Ground coffee has to slide from a grinder's outlet down into a portafilter without sticking. The spout is joined to the front of an upright stainless steel flange, 64 wide and 63 high; measured from the flange's centre, the opening is 23 wide and 22 high, centred 3.2 mm up. The basket, 58 mm across, has its centre 82 mm ahead and 117 mm down, with part of a funnel, 78 mm across, round its rear edge only, whose top is 104 mm down. On the way the spout passes a body wall, 21 to 27 mm ahead, through a 39 mm wide slot with a round end that reaches 63 mm down. Grounds need a fall of at least 45 degrees; the outside is visible, knocked by portafilters and wiped daily. Yearly need: 10,000.

A straight tube with two plane cuts does this job, with no bend for coffee to settle in. It is stainless steel 304, sawn, welded to the flange and then polished.

It falls at 50 degrees, a little steeper than the grounds need. Cut upright at that angle, the 30 mm bore becomes an opening 30 wide and 47 high, which clears every corner of the flange's opening, so there is no ledge. The 38 mm outside becomes 59 mm high and leaves about 2 mm of flange above and below for the weld. It passes the 39 mm slot with 0.5 mm on each side.

The axis is 86 mm long. From the lower lip, the floor's line carries on to the basket's level about 3 mm from its centre, and slower grounds fall shorter, into the funnel. The mouth is cut so that its upper edge stands 13 mm further out than the lower one and hoods the stream.

The model, in FreeCAD:

```python
"""Spout, drawn along its own axis: the origin is the centre of the flange's front, Z runs down the tube toward the mouth, and +Y is the tube's upper side."""

import FreeCAD as App
import Part
from FreeCAD import Vector
from math import cos, radians, tan

WIDTH = 180
FRONT = -WIDTH / 2
OUTLET_Y = -59.5
SPOUT_D, SPOUT_WALL, SPOUT_FALL, SPOUT_MITRE = 38, 4, 50, 33
MOUTH_Y = FRONT - 28
FLAP_FITTED = 1.25
FLANGE_T = 2
FLANGE_Y = OUTLET_Y - FLAP_FITTED - FLANGE_T
SPOUT_LENGTH = (FLANGE_Y - MOUTH_Y) / cos(radians(SPOUT_FALL))


def make_ring(outer, bore, height):
    return Part.makeCylinder(outer / 2, height).cut(Part.makeCylinder(bore / 2, height))


# Side view of the tube between its two slanted ends
fall_rise = SPOUT_D * tan(radians(SPOUT_FALL))
mitre_rise = SPOUT_D * tan(radians(SPOUT_MITRE))
outline = Part.makePolygon([
    Vector(-SPOUT_D, -SPOUT_D, fall_rise),
    Vector(-SPOUT_D, SPOUT_D, -fall_rise),
    Vector(-SPOUT_D, SPOUT_D, SPOUT_LENGTH - mitre_rise),
    Vector(-SPOUT_D, -SPOUT_D, SPOUT_LENGTH + mitre_rise),
    Vector(-SPOUT_D, -SPOUT_D, fall_rise),
])
side = Part.Face(outline).extrude(Vector(2 * SPOUT_D, 0, 0))

tube = make_ring(SPOUT_D, SPOUT_D - 2 * SPOUT_WALL, SPOUT_LENGTH + 2 * SPOUT_D)
tube.translate(Vector(0, 0, -SPOUT_D))

result = tube.common(side)
Part.show(result)
```
